Please design the finger latch for a robot vacuum's dust bin, which slides in from the rear. A thumb presses it down, and the bin comes out.

Heights are from the floor, and y runs rearward from the robot's centre. The latch moves in a pocket at the bin's rear: front wall at y = 133.8, side guides at about x = ±21.4, rear wall of radius 159.8, rim at 49.5 mm. Above the rim, where the guides end, the pocket widens to x = ±31 in front and ±37 at the bin's outside, which has a radius of 162.3.

In the pocket's floor, from 20 to 22 mm, is a 6.6 mm hole at y = 147. A coil spring, 9 mm outside and 7.8 inside, stands round it and should be 30.5 mm long at rest, when it gives 2.5 N. Stroke: 3 mm.

The robot's shell has a fixed rib with its front face at y = 139.4 and its lower edge at 70. Gaskets push the bin rearward against it with 9 N. The bin must click in by itself. Dusty; 300,000 a year.

It slides on polycarbonate and snaps under a rib daily, so I mould it in acetal, which is slippery and springy. All functions are in one piece.

A plate lies 3 mm above the bin's rim; meeting the rim ends the stroke. Its underside, at 52.5 mm, gives the spring its 30.5 mm.

The tongue rises to 71.8 mm and catches the rib 1.8 mm deep, so the 3 mm stroke frees it with 1.2 to spare. Its upright rear face takes the gaskets' 9 N, and a 30° ramp in front rides under the rib as the bin goes in. It is 24 mm wide and cored to ribs, so it doesn't sink.

A skirt 16 mm deep runs between the guides with about 0.5 mm on each side. It keeps the latch from tipping when the thumb presses off centre.

A post passes through the spring and the hole. A screw and washer on its end hold the latch in. Three low ribs give the thumb grip.

The model, in CadQuery:

```python
"""Bin latch. Drawn as the gaskets load it: the tongue bears on the top shell's rib and the skirt on the bin's wall, with its play behind it."""

import math
import cadquery as cq

SHELL = 3.0
BIN_WALL = 2.5
WALL = 2.0
DRAFT = 1.0
RIB_DRAFT = 0.6
BIG = 2.9  # thread-forming screws
PILOT, PILOT_DEPTH = {BIG: 2.4}, {BIG: 18}
BOSS = {BIG: 6.2}
DECK_Z = 76
CEILING_Z = DECK_Z - SHELL
BIN_R = 162.3
BIN_RIM = 49.5
BIN_TOP = 69.5
NOTCH = [(31, 133.8), (39, 165)]
LATCH_Y = 147
LATCH_HALF = 21
LATCH_TRAVEL = 3
LATCH_SEAT = 22
CATCH_Y = 139.4


def both_ends(corners):
    """Corners on the left side, and their mirror images."""
    return [*corners, *[(-x, y) for x, y in reversed(corners)]]


def skirt(inset=0):
    """The skirt's outline: straight in front and at the ends, round along the bin's wall."""
    x, y = LATCH_HALF - inset, NOTCH[0][1] + 0.04 + inset
    return (
        cq.Sketch()
        .polygon([(-x, y), (x, y), (x, 170), (-x, 170), (-x, y)])
        .circle(BIN_R - BIN_WALL - 0.5 - inset, mode="i")
    )


def widened(d, depth):
    """Diameter at the wide end of a drafted cylinder that narrows to d."""
    return d + 2 * depth * math.tan(math.radians(RIB_DRAFT))


def level(z, y=0):
    return cq.Workplane("XY", origin=(0, y, z))


under = BIN_RIM + LATCH_TRAVEL
top = under + WALL

notch = cq.Workplane("XY").polyline(both_ends(NOTCH)).close().offset2D(-0.5, "intersection").val()
plate = cq.Sketch().face(notch).circle(BIN_R - 0.3, mode="i").face(skirt()).clean()

body = level(under).placeSketch(plate).extrude(WALL, taper=DRAFT)
body = body.union(level(under).placeSketch(skirt()).extrude(-16, taper=RIB_DRAFT))
body = body.cut(level(under - 16).placeSketch(skirt(1.5)).extrude(16, taper=RIB_DRAFT))

# Screw boss with its pilot hole, open at the bottom
boss_end = LATCH_SEAT - WALL
boss_height = under - boss_end
body = body.union(
    level(under, LATCH_Y).circle(widened(BOSS[BIG], boss_height) / 2).extrude(-boss_height, taper=RIB_DRAFT)
)
body = body.cut(
    level(boss_end, LATCH_Y).circle((PILOT[BIG] + 0.06) / 2).extrude(PILOT_DEPTH[BIG], taper=RIB_DRAFT)
)

# the tongue, whose 30 degree ramps ride under the top shell's rib and which catches 1.8 deep, and ribs for the finger
tongue = (
    cq.Workplane("YZ")
    .polyline([
        (CATCH_Y - 5, top - 1),
        (CATCH_Y + 0.2, top - 1),
        (CATCH_Y, BIN_TOP + 2.3),
        (CATCH_Y - 0.6, BIN_TOP + 2.3),
        (CATCH_Y - 4.8, BIN_TOP - 0.1),
    ])
    .close()
    .extrude(13, both=True)
    .intersect(level(top - 2).rect(24, 400).extrude(BIN_TOP + 3.3 - (top - 2), taper=DRAFT))
)
body = body.union(tongue)
body = body.cut(
    level(CEILING_Z)
    .pushPoints([(-5.45, CATCH_Y - 4.3), (5.45, CATCH_Y - 4.3)])
    .rect(9.3, 3.4)
    .extrude(top - CEILING_Z, taper=RIB_DRAFT)
)
body = body.union(
    level(top).pushPoints([(0, y) for y in (151, 154, 157)]).rect(28, 1.4).extrude(0.7, taper=DRAFT)
)

# A deep hole that narrows to 3 at its end
bore_depth = top - (LATCH_SEAT + 13)
body = body.cut(
    level(top, LATCH_Y).circle(widened(3, bore_depth) / 2).extrude(-bore_depth, taper=RIB_DRAFT)
)

result = body
```
